- Closes the underside of a spraying drone's hub against mist and hose water. 2,000 a year; sun, 0 to 40 °C.
- Datum: hub centre, z = 0 at the arm axes, x forward.
- Upper rim meets a foam strip under the canopy at z = 0. The canopy's outline is twelve-sided, 152 mm from the centre to the arm sides (30°, 90° and on) and 158 mm between them, corners 14 mm.
- Six round collars, 46 mm, on the arm axes at radius 152.
- Hub plate underside at z = -24.5, with M3 press nuts at (±124, ±18).
- Four leg sockets, 28 mm thick, start at (±65, ±106, -24.5), lean 18° outward in y and are 42 mm long. They are fitted first. Their rubber boots close a 42 x 31 mm slot.
- Grommets: 30 mm hole at (-98, 0); 14 mm at (±38, 76) and (-38, -76). Lamp: 6 mm hole at (-126, 0).
- Boots and grommets have 2 mm grooves.
- Nothing below z = -48.

It is a weather cover with almost no load, out in the sun all season, so I mould it in ASA. The 2 mm wall matches the grooves of boots and grommets. The sides have 3° of draft, the tray is 39 mm deep and its lower edge is rounded to 6 mm.

The shell is offered straight up over sockets that lean outward. A socket covers y from about 96 mm, where it passes the floor, to 131 mm at its lower end. The 42 mm slots, centred at y = 112, span 91 to 133 mm and let it through.

Four hollow bosses rise from the floor to the hub plate at z = -24.5. The screw heads sit deep inside them on a 2 mm floor, so short screws reach the press nuts. The bosses are 11 mm across at the top and drafted inside and out.

Half-round seats, 46 mm across, are cut into the rim for the six arm collars. The other half of each lies in the canopy.

The model, in build123d:

```python
"""Lower shell."""

import functools
from build123d import *

CLEAR = {3: 3.4, 4: 4.5, 5: 5.5, 6: 6.6}
PLATE = 2.5
PLATE_Z = 22
SHELL_SCREWS = [(x, y) for x in (-124, 124) for y in (-18, 18)]
LEAD_X = -98
LEAD_HOLE = 30
SIDE_LEADS = [(-38, 76), (38, 76), (-38, -76)]  # pump, flow meter, GNSS head
SIDE_GROMMET = 14
SHELL_ARM, SHELL_BAY, SHELL_CORNER, SHELL_WALL, SHELL_DRAFT = 152, 158, 14, 2, 3
SHELL_DEPTH = 39
SHELL_BEVEL = 6
LEG_SLOT = (42, 31)
LEG_SLOT_Y = 112
WELL_D, BOSS_D = 7.5, 11
COLLAR_D = 46
STATUS_X = -126
LEG_X = 65
DOWN = (Align.CENTER, Align.CENTER, Align.MAX)


def hub_plan(to_arm, to_bay, corner):
    """Twelve sides: one across each arm and one across each bay between two arms."""
    with BuildSketch() as sketch:
        RegularPolygon(to_arm, 6, major_radius=False)
        RegularPolygon(to_bay, 6, major_radius=False, rotation=30, mode=Mode.INTERSECT)
        fillet(sketch.vertices(), corner)
    return sketch.sketch


def shell_plan(inset):
    return hub_plan(SHELL_ARM - inset, SHELL_BAY - inset, SHELL_CORNER - inset)


def collar_seats():
    with BuildPart() as part:
        with PolarLocations(SHELL_ARM, 6, start_angle=30):
            Cylinder(COLLAR_D / 2, 24, rotation=(0, 90, 0))
    return part.part


@functools.cache
def lower_shell_form(inset):
    with BuildPart() as part:
        extrude(shell_plan(inset), amount=-(SHELL_DEPTH - inset), taper=SHELL_DRAFT)
        fillet(part.edges().group_by(Axis.Z)[0], SHELL_BEVEL - inset)
    return part.part


def lower_shell_openings():
    with BuildPart() as part:
        with BuildSketch(Plane.XY.offset(-SHELL_DEPTH + SHELL_BEVEL - 2)):
            with GridLocations(2 * LEG_X, 2 * LEG_SLOT_Y, 2, 2):
                SlotOverall(*LEG_SLOT, rotation=90)
        extrude(amount=-SHELL_BEVEL, taper=-1)
        with Locations((LEAD_X, 0, -SHELL_DEPTH)):
            Cylinder(LEAD_HOLE / 2, 3 * SHELL_WALL)
        with Locations(*[(x, y, -SHELL_DEPTH) for x, y in SIDE_LEADS]):
            Cylinder(SIDE_GROMMET / 2, 3 * SHELL_WALL)
        with Locations((STATUS_X, 0, -SHELL_DEPTH)):
            Cylinder(3, 3 * SHELL_WALL)
    return part.part


top = -PLATE_Z - PLATE
with BuildPart() as part:
    add(lower_shell_form(0))
    add(lower_shell_form(SHELL_WALL), mode=Mode.SUBTRACT)
    with Locations(*[(x, y, top) for x, y in SHELL_SCREWS]):
        Cone(BOSS_D / 2 + 0.45, BOSS_D / 2, SHELL_DEPTH + top - 1, align=DOWN)
    with Locations(*[(x, y, top - SHELL_WALL) for x, y in SHELL_SCREWS]):
        Cone(WELL_D / 2 + 0.45, WELL_D / 2, SHELL_DEPTH + top - 1, align=DOWN, mode=Mode.SUBTRACT)
        Cylinder(CLEAR[3] / 2, 2 * SHELL_WALL + 1, mode=Mode.SUBTRACT)
    add(collar_seats(), mode=Mode.SUBTRACT)
    add(lower_shell_openings(), mode=Mode.SUBTRACT)

result = part.part
```
